The back of a lobby robot's body needs a removable skin from 215 to 1,268 mm above the floor. It meets the front skin on an upright plane, where the half width is 226 mm at the hem, 167 at height 450, 146 at 800 and 157 at 1,205. In that plane 16 mm shoulder shafts come out at height 1,180, and a 62 mm neck collar at the top. Fixed blocks offer M4 threads inside both flanks, 11 mm behind the plane, at heights 330, 740 and 1,080. On the centre line, hands must reach a 40 mm stop button at 1,125 and a row of fittings, 83 wide and 32 high, at 285. An 80 mm fan blows out at 805. Everything must stay within 218 mm behind the plane. An inner frame takes the button's load; the skin meets hands and damp cloths. 300 a year.

More than a metre tall and only 300 a year: that rules out an injection mould and points to vacuum forming. I use white ABS with a 3.5 mm wall. The flanks have 3 degrees of draft, but beside the seam the crown has less than 1 if the shell draws straight backward. So the tool is tipped by 3 degrees: the shell leaves it backward and slightly up, which gives the crown its 3 degrees too. The tool's waste end below the hem slopes by 6 degrees to let it go. A flat band beside the seam gives the six screws an even seat. Their holes are 5 mm, to allow for scatter in the forming.

Because the seam lies in the plane of shafts and neck, each opening there is only half a hole, 22 mm for the shafts and 65 mm for the collar, and the shell comes off without touching the arms or head. The edge stops 0.3 mm short of the plane. A 44 mm hole clears the stop button by 2 mm, and a 100 x 46 mm window gives access to the fittings. Seven slots, 80 x 6.5 mm at 12 mm pitch, cover the fan's face and keep hands out. All openings are routed after forming.

The model, in FreeCAD:

```python
"""Rear shell."""

import math

import FreeCAD as App
import Part
from FreeCAD import Vector

SIDES = (1, -1)  # left, right
DRAFT = 3  # of formed and moulded shells
FORM_PAST = 14  # a forming tool runs on this far beyond the trim line
CLEAR = {3: 3.4, 4: 4.5, 5: 5.5, 6: 6.6}
SPINE_Y = 50  # where the seam lies in BODY's y figures; the shell itself is built with its seam at y = 0
HEM_Z, BODY_WALL, SEAM_GAP, FLANK = 215, 3.5, 0.6, 25  # FLANK: the flat band on each side of the seam
BODY = [(197, 235, -233, 220, 2.6, 2.1), (215, 226, -220, 212, 2.6, 2.1), (250, 212, -199, 200, 2.7, 2.1), (300, 196, -177, 186, 2.9, 2.2),
        (360, 182, -162, 173, 3.1, 2.3), (450, 167, -148, 160, 3.4, 2.4), (540, 157, -140, 152, 3.6, 2.5), (615, 152, -136, 149, 3.6, 2.5),
        (705, 148, -135, 147, 3.6, 2.5), (780, 146, -129, 146, 3.6, 2.5), (860, 146, -114, 145, 3.6, 2.5), (1000, 148, -79, 145, 3.6, 2.6),
        (1120, 152, -49, 144, 3.6, 2.8), (1205, 157, -28, 141, 3.6, 3), (1235, 156, -20, 136, 3.5, 3), (1255, 143, -10, 124, 3.2, 2.8),
        (1264, 115, 3, 106, 2.8, 2.5), (1267, 70, 19, 84, 2.3, 2.3), (1268, 24, 34, 66, 2, 2)]
VENTS, VENT_L, VENT_W, VENT_PITCH = 7, 80, 6, 12
SERVICE_WINDOW = (100, 46, 8)  # width, height, corner
STOP_HOLE = 44
SHOULDER_HOLE = 22
COLLAR_TOP = 1273
NECK_HOLE = 65
SHOULDER_Z = 1180
SERVICE_Z = 285
BAR_H = 24
CLEAT_Z = (330, 740, 1080)
CLEAT_FRONT = 22
CLEAT_SCREW = 11
BOND = 0.1
FAN_Z = 805
STOP_Z = 1125
TOP_HALF = 144


def sin(a):
    return math.sin(math.radians(a))


def cos(a):
    return math.cos(math.radians(a))


def tan(a):
    return math.tan(math.radians(a))


def even(rows, count):
    """Rows at even steps, on curves that pass through the given ones and never overshoot them."""
    steps = [math.hypot(b[0] - a[0], max(abs(b[1] - a[1]), abs(b[2] - a[2]))) for a, b in zip(rows, rows[1:])]
    rates = [[(v - u) / h for u, v in zip(a, b)] for a, b, h in zip(rows, rows[1:], steps)]
    slopes = [rates[0], *([2 * p * q / (p + q) if p * q > 0 else 0 for p, q in zip(a, b)] for a, b in zip(rates, rates[1:])), rates[-1]]
    out = []
    for i in range(count):
        s, k = i * sum(steps) / (count - 1), 0
        while k < len(steps) - 1 and s > steps[k]:
            s, k = s - steps[k], k + 1
        t, h = s / steps[k], steps[k]
        out.append([(1 + 2 * t) * (1 - t) ** 2 * a + t * (1 - t) ** 2 * h * p + t * t * (3 - 2 * t) * b + t * t * (t - 1) * h * q
                    for a, b, p, q in zip(rows[k], rows[k + 1], slopes[k], slopes[k + 1])])
    return out


def quarter(a, b, n, count, lean=0, foot=0):
    """Evenly spaced points from (a, 0) to (0, b) on an oval of fullness n (2 an ellipse, 6 nearly square).
    Its side leans in by the angle lean, and begins with a straight foot below y = 0."""
    fine = [(a + foot * tan(lean), -foot)] if foot else []
    for k in range(201):
        c, s = abs(cos(k * 0.45)), sin(k * 0.45)
        r = (c**n + s**n) ** (-1 / n)
        fine.append(((a - b * r * s * tan(lean)) * r * c, b * r * s))
    run = [0]
    for p, q in zip(fine, fine[1:]):
        run.append(run[-1] + math.dist(p, q))
    points, i = [fine[0]], 0
    for k in range(1, count):
        s = run[-1] * k / count
        while run[i + 1] <= s:
            i += 1
        t = (s - run[i]) / (run[i + 1] - run[i])
        points.append(tuple(p + (q - p) * t for p, q in zip(fine[i], fine[i + 1])))
    return points + [(0, b)]


def arch(a, b, n, count, past, flank=0):
    """Half an oval with draft, a wide and b high above its parting, flat up to flank and carried on to past below the parting."""
    q = quarter(a - flank * tan(DRAFT), b - flank, n, count, DRAFT, flank + past)
    return [(x, y + flank) for x, y in q + [(-x, y) for x, y in q[-2::-1]]]


def sunk(sections, depth):
    """The sections of a loft, moved square to its surface by depth."""
    def way(line, k):
        if 0 < k < len(line) - 1:
            return line[k + 1] - line[k - 1]
        return line[1] * 4 - line[0] * 3 - line[2] if k == 0 else line[k] * 3 - line[k - 1] * 4 + line[k - 2]

    columns = list(zip(*sections))
    return [[p - way(row, j).cross(way(columns[j], i)).normalize() * depth for j, p in enumerate(row)] for i, row in enumerate(sections)]


def level(section, z):
    return [Vector(p.x, p.y, z) for p in section]


def half_loft(sections):
    wires = []
    for s in sections:
        curve = Part.BSplineCurve()
        curve.interpolate(Points=s, Parameters=[float(k) for k in range(len(s))])
        wires.append(Part.Wire([curve.toShape(), Part.makeLine(s[-1], s[0])]))
    return Part.makeLoft(wires, True, False, False, 8)


def body_half(side, inset=0):
    """The body's skin before (side -1) or behind (1) its seam at y = 0, less inset all round. It runs on past the seam and the hem."""
    rows = [(z, a, back - SPINE_Y, nb) if side > 0 else (z, a, SPINE_Y - front, nf) for z, a, front, back, nf, nb in BODY]
    sections = [[Vector(side * x, side * y, z) for x, y in arch(a, b, n, 14, FORM_PAST, min(FLANK, 0.3 * b))] for z, a, b, n in even(rows, 80)]
    if inset:
        sections = sunk(sections, inset)
        sections[0], sections[-1] = level(sections[0], BODY[0][0] - inset), level(sections[-1], BODY[-1][0] - inset)
    return half_loft(sections)


def skin_point(solid, start, way):
    """Where a line from outside first meets a skin."""
    skin = max(solid.Faces, key=lambda f: f.Area).Surface  # the curved face, not the flat one past the seam
    hits = Part.Line(start, start + way).intersectCS(skin)[0]
    return min((Vector(p.X, p.Y, p.Z) for p in hits), key=lambda p: (p - start).dot(way))


RIGHT = Vector(-1, 0, 0)

outer = body_half(1)
inner = {side: body_half(side, BODY_WALL) for side in SIDES}


def flank_x(z, y):
    """The inside of the left flank."""
    return skin_point(inner[1 if y > 0 else -1], Vector(500, y, z), RIGHT).x


def cleat_place(z):
    """Where the left cleat lies on the inside of the flank: x on the seam, and the wall's slope."""
    xs = [min(flank_x(z + dz, y) + abs(y) * tan(DRAFT) for y in (-CLEAT_FRONT, -5, 5, FLANK)) for dz in (-BAR_H / 2, 0, BAR_H / 2)]
    return min(xs[1], (xs[0] + xs[2]) / 2) - BOND, math.degrees(math.atan2(xs[2] - xs[0], BAR_H))


def cleats():
    places = []
    for z in CLEAT_Z:
        x, slope = cleat_place(z)
        for s in SIDES:
            places.append(App.Placement(Vector(s * x, 0, z), App.Rotation(Vector(0, 1, 0), s * slope + 90 - 90 * s)))
    return places


CLEAT_SEAT = Vector(-CLEAT_SCREW * tan(DRAFT), CLEAT_SCREW, 0)
CLEAT_OUT = Vector(cos(DRAFT), sin(DRAFT), 0)


def shell_screws():
    """The seats of the screws that hold the rear shell to the cleats."""
    seats = []
    for c in cleats():
        start, out = c.multVec(CLEAT_SEAT + CLEAT_OUT * 20), c.Rotation.multVec(CLEAT_OUT)
        seats.append((skin_point(outer, start, -out), out))
    return seats


def rear_holes():
    """Holes square through the shell."""
    return [Part.makeCylinder((CLEAR[4] + 0.5) / 2, BODY_WALL + 3, point + normal, -normal) for point, normal in shell_screws()]


def vent(z):
    r = (VENT_W + 0.5) / 2
    a = VENT_L / 2 - r
    outline = [
        Part.LineSegment(Vector(-a, 0, z - r), Vector(a, 0, z - r)),
        Part.Arc(Vector(a, 0, z - r), Vector(a + r, 0, z), Vector(a, 0, z + r)),
        Part.LineSegment(Vector(a, 0, z + r), Vector(-a, 0, z + r)),
        Part.Arc(Vector(-a, 0, z + r), Vector(-a - r, 0, z), Vector(-a, 0, z - r)),
    ]
    return Part.Face(Part.Wire([c.toShape() for c in outline])).extrude(Vector(0, 400, 0))


def rear_openings():
    stop = Part.makeCylinder(STOP_HOLE / 2, 400, Vector(0, 0, STOP_Z), Vector(0, 1, 0))
    width, height, corner = SERVICE_WINDOW
    window = Part.makeBox(width, 400, height, Vector(-width / 2, 0, SERVICE_Z - height / 2))
    window = window.makeFillet(corner, [e for e in window.Edges if abs(e.Length - 400) < 1e-6])
    vents = [vent(FAN_Z + (k - (VENTS - 1) / 2) * VENT_PITCH) for k in range(VENTS)]
    return [stop, window, *vents]


def shoulder_notch(s):
    return Part.makeCylinder(SHOULDER_HOLE / 2, 120, Vector(s * TOP_HALF - 60, 0, SHOULDER_Z), Vector(1, 0, 0))


openings = rear_openings()
holes = rear_holes()

shell = outer.common(Part.makeBox(600, 400, 1200, Vector(-300, SEAM_GAP / 2, HEM_Z)))
shell = shell.cut(inner[1])
shell = shell.cut(openings)
shell = shell.cut([shoulder_notch(s) for s in SIDES])
shell = shell.cut(Part.makeCylinder(NECK_HOLE / 2, 50, Vector(0, 0, COLLAR_TOP - 25)))
shell = shell.cut(holes)

result = shell
Part.show(result)
```
